The upright tail surface of a 30 g toy aeroplane keeps it pointing into its flight path, and a child presses it into place by hand. It stands in a slot 0.95 mm wide, open at the top and rear, in the end of a wooden stick; the floor under it is the stabiliser, 5.7 mm below the stick's top at the fin's front corner and rising rearward at 2 degrees, and a rubber band crosses the stick's top just ahead of the fin and again 36.5 mm behind that corner. Expect knocks from the side in landings and many rebuilds, with a yearly need of 50,000.

The slot is 0.95 mm wide, so a 1 mm sheet grips by 0.05 mm without glue. Cedar keeps that fit through rebuilds better than a softer wood. It is laser-cut, with the grain upright, because a knock from the side bends the fin about its root.

The root is 35.5 mm long, to stand between the two crossings of the band. Its lower edge is cut at 2 degrees, so the whole root rests on the stabiliser and the fin stands square to the stick.

Above that it is free. It rises 70 mm and leans back to 44.5 mm behind the front corner, overhanging the band, for about 22 cm² of side area. The outline is one smooth curve, without corners to chip.

The part in FreeCAD (millimetres):

```python
"""Fin."""

from math import radians, tan
import FreeCAD as App
import Part
from FreeCAD import Vector

SHEET = 1  # wing and tail, sanded to within 0.04; in cedar this is as strong as 1/16 inch balsa
TAPER = 2
FIN_CHORD = 35.5
FIN_EDGE = [(0, 0), (-5, 26), (-12, 46), (-23, 65), (-33, 70), (-42, 65), (-44.5, 48), (-41.5, 25)]

heel = (-FIN_CHORD, FIN_CHORD * tan(radians(TAPER)))  # the root stands on the stabiliser

points = [Vector(x, y, 0) for x, y in FIN_EDGE + [heel]]
curve = Part.BSplineCurve()
curve.interpolate(points)
root = Part.LineSegment(points[-1], points[0])
outline = Part.Wire([curve.toShape(), root.toShape()])

fin = Part.Face(outline).extrude(Vector(0, 0, SHEET))

result = fin
Part.show(result)
```
